A swing-up armrest turns on a fixed 20 mm axle that offers 64 mm between a plate and an end washer, in two flanged plastic bushes of 23 mm outside diameter, whose barrels are 15 mm long and whose flanges are 1.5 mm thick. This part holds the bushes and joins two steel pieces that are welded round it: the arm's 30 mm wide box section, its middle 44 mm from the plate, and an 8 mm stop lug, its middle 11.5 mm from the plate. A rider leans on the arm with 500 N at 405 mm from the axle, or pushes it sideways with 350 N there, and 40 are needed a year.

All of the rider's 500 x 0.405 = 202 N m passes through this part from arm to lug, as torsion. A plain steel tube does that best, turned from S355 so that it welds to both neighbours.

It is 60.5 mm long. With two 1.5 mm flanges that makes 63.5 mm on a 64 mm axle, so the arm has 0.5 mm of end play and does not bind. The outside is 31.8 mm, to slip into 32 mm holes in the arm and lug. With the 23 mm bore this leaves a 4.4 mm wall and a shear stress of 202,000 / 4,586 = 44 MPa.

Welding pulls a bore out of round, so it is reamed to 23 H7 only after arm and lug are on. A bore turned to 23 mm at once would leave the reamer nothing to cut where the heat has widened it, so before welding it is turned to 22.5 mm only, 0.5 mm under size. The program draws it so. The reamer takes 0.25 mm off the radius, and with it 0.25 mm of the lead-in at each end. These are therefore turned 0.75 mm deep, and the 0.5 mm that is left starts the bushes straight. They sit at the ends, as far apart as the length allows, to resist the sideways push.

CAD program (CadQuery, mm):

```python
"""Armrest hub, drawn as turned before welding. Its bore is reamed to 23 H7 for two flanged bushes after welding.

z = 0 is the end next to the plate, 1.5 mm from it; z runs away from the plate.
"""

import cadquery as cq

LEAD_IN = 0.5
ARM_HUB_D = 31.8
ARM_HUB_BORE = 23  # as reamed
REAMING = 0.5  # left in the bore's diameter for the reamer
ARM_HUB_L = 60.5

result = (
    cq.Workplane("XY")
    .circle(ARM_HUB_D / 2)
    .circle((ARM_HUB_BORE - REAMING) / 2)
    .extrude(ARM_HUB_L)
    .edges(cq.selectors.RadiusNthSelector(0))
    .chamfer(LEAD_IN + REAMING / 2)  # the reamer leaves LEAD_IN
)
```
